Join a gripper to the end of a robot's boom so that the gripper's plate lies at 50 degrees to the boom and is about level when the boom points down at the floor. The boom ends in a block 33.35 mm wide, with 6-32 threads in both sides, 5.58 mm beyond the tube's tip and 13.47 mm above and below its axis; the middle of the gripper's servo, on the plate's top face, lies 112.5 mm beyond the tip and 18.5 mm above the axis. The plate has four 4-40 threads, 5 mm each side of centre and 19 and 37 mm behind the servo's middle, and the servo fills the first 10 mm of that distance. The plate ends 44 mm behind the servo's middle. The gripper and its load weigh 0.2 kg, children will knock it sideways, and 100 are needed a year.

The two neighbours meet at an angle, and the block is held from both sides. A U-shaped bracket does both jobs in one piece: its web lies on the gripper plate, and its legs run up at 50 degrees to either side of the block. The laser cuts the angle into the legs' outline, so both bends stay plain and parallel.

I use 2 mm sheet with 33.5 mm between the legs, which slips over the 33.35 mm block. Knocks from the side bend the legs the weak way, so I choose 6061-T6 for its strength. It needs a generous bend, and the inside radius is 6 mm, three thicknesses. The flat web left between the bends is 21.5 mm wide, which seats the screw heads at 5 mm each side of centre.

The front edge stays 11.5 mm behind the servo's middle, 1.5 mm clear of its case. The legs are 38.1 mm wide and carry a pattern of holes, left out where a bend or the front edge would spoil them.

CAD program (CadQuery, mm):

```python
"""Gripper bracket. The origin is the servo's middle on the plate's top face; y points back toward the boom, z up from the plate."""

import math
import cadquery as cq

INCH = 25.4
CHANNEL = 1.5 * INCH
PITCH = 0.75 * INCH
BIG_HOLE, HOLE = 12.7, 3.6
LINK_HOLE = 4.1
HUB_R = 0.77 * INCH / 2  # 0.770 in hub pattern
HUB_XY = HUB_R * math.cos(math.radians(45))
WIDE_XY = PITCH * math.cos(math.radians(45))  # 1.5 in hub pattern
SHEET = 2.0
SCREW_M3_HOLE = 3.2
GRIP_ALONG, GRIP_ABOVE, GRIP_ANGLE = 112.5, 18.5, 50.0  # from the boom's tip
BRACKET_IN, BRACKET_FRONT = 33.5, 11.5
BRACKET_R = 3 * SHEET
BRACKET_HOLES = [(x, y) for x in (-5.0, 5.0) for y in (19.0, 37.0)]
PLATE_TAIL = 44.0


def polar(r, angle):
    return r * math.cos(math.radians(angle)), r * math.sin(math.radians(angle))


def pattern_holes(cells, stations):
    """The hole pattern of a 1.5 in channel, about the x axis, as (x, y, diameter): what lies between the large holes, and what stands at them."""
    holes = []
    for k in cells:
        holes += [(k * PITCH + x, s * xy, HOLE) for xy in (HUB_XY, WIDE_XY) for x in (xy, PITCH - xy) for s in (-1, 1)]
        holes.append(((k + 0.5) * PITCH, 0, LINK_HOLE))
    for k in stations:
        holes += [(k * PITCH, 0, BIG_HOLE), (k * PITCH, HUB_R, HOLE), (k * PITCH, -HUB_R, HOLE)]
    return holes


def bent_u(inside, front, rear, leg, radius):
    """Sheet bent to a U: the web on z = 0 from y = front to rear, and on each bend a leg of the given (y, z) outline."""
    root = SHEET + radius
    bend = inside / 2 - radius  # x of the bend's axis
    outer_x, outer_z = polar(root, -45)
    inner_x, inner_z = polar(radius, -45)
    half = (
        cq.Workplane("XZ", origin=(0, rear, 0))
        .moveTo(0, 0)
        .lineTo(bend, 0)
        .threePointArc((bend + outer_x, root + outer_z), (bend + root, root))
        .lineTo(bend + radius, root)
        .threePointArc((bend + inner_x, root + inner_z), (bend, SHEET))
        .lineTo(0, SHEET)
        .close()
        .extrude(rear - front)
    )
    side = cq.Workplane("YZ", origin=(inside / 2, 0, 0)).placeSketch(leg).extrude(SHEET)
    return half.union(side).mirror("YZ", union=True)


def on_leg(along, above):
    """A point of the boom, counted from its tip toward the jaws, as (y, z) of the gripper."""
    c, s = polar(1, GRIP_ANGLE)
    back, up = GRIP_ALONG - along, above - GRIP_ABOVE
    return back * c - up * s, back * s + up * c


def leg_edge_at(above, y=None, z=None):
    (y0, z0), (y1, z1) = on_leg(0, above), on_leg(1, above)
    k = (y - y0) / (y1 - y0) if z is None else (z - z0) / (z1 - z0)
    return y0 + k * (y1 - y0), z0 + k * (z1 - z0)


def bracket_leg():
    """A leg's outline with the hole pattern, less its 4.1 mm holes and those that the bend or the front edge would spoil."""
    root = SHEET + BRACKET_R
    holes = [(*on_leg(x, y), d) for x, y, d in pattern_holes(range(6), range(1, 6)) if d != LINK_HOLE]
    holes = [h for h in holes if h[1] - h[2] / 2 > root + (3 * SHEET if h[0] < PLATE_TAIL - 6 else 15) and h[0] - h[2] / 2 > BRACKET_FRONT + SHEET]
    outline = [
        (BRACKET_FRONT, root),
        (PLATE_TAIL, root),
        (PLATE_TAIL, root + 6),
        leg_edge_at(-CHANNEL / 2, z=root + 14),
        on_leg(0, -CHANNEL / 2),
        on_leg(0, CHANNEL / 2),
        leg_edge_at(CHANNEL / 2, y=BRACKET_FRONT),
    ]
    leg = cq.Sketch().polygon(outline + outline[:1]).vertices("not <Y").fillet(5).reset()
    for d in sorted({h[2] for h in holes}):
        leg = leg.push([h[:2] for h in holes if h[2] == d]).circle(d / 2, mode="s").reset()
    return leg


part = bent_u(BRACKET_IN, BRACKET_FRONT, PLATE_TAIL, bracket_leg(), BRACKET_R)
screw_holes = cq.Workplane("XY").pushPoints(BRACKET_HOLES).circle(SCREW_M3_HOLE / 2).extrude(SHEET)

result = part.cut(screw_holes)
```
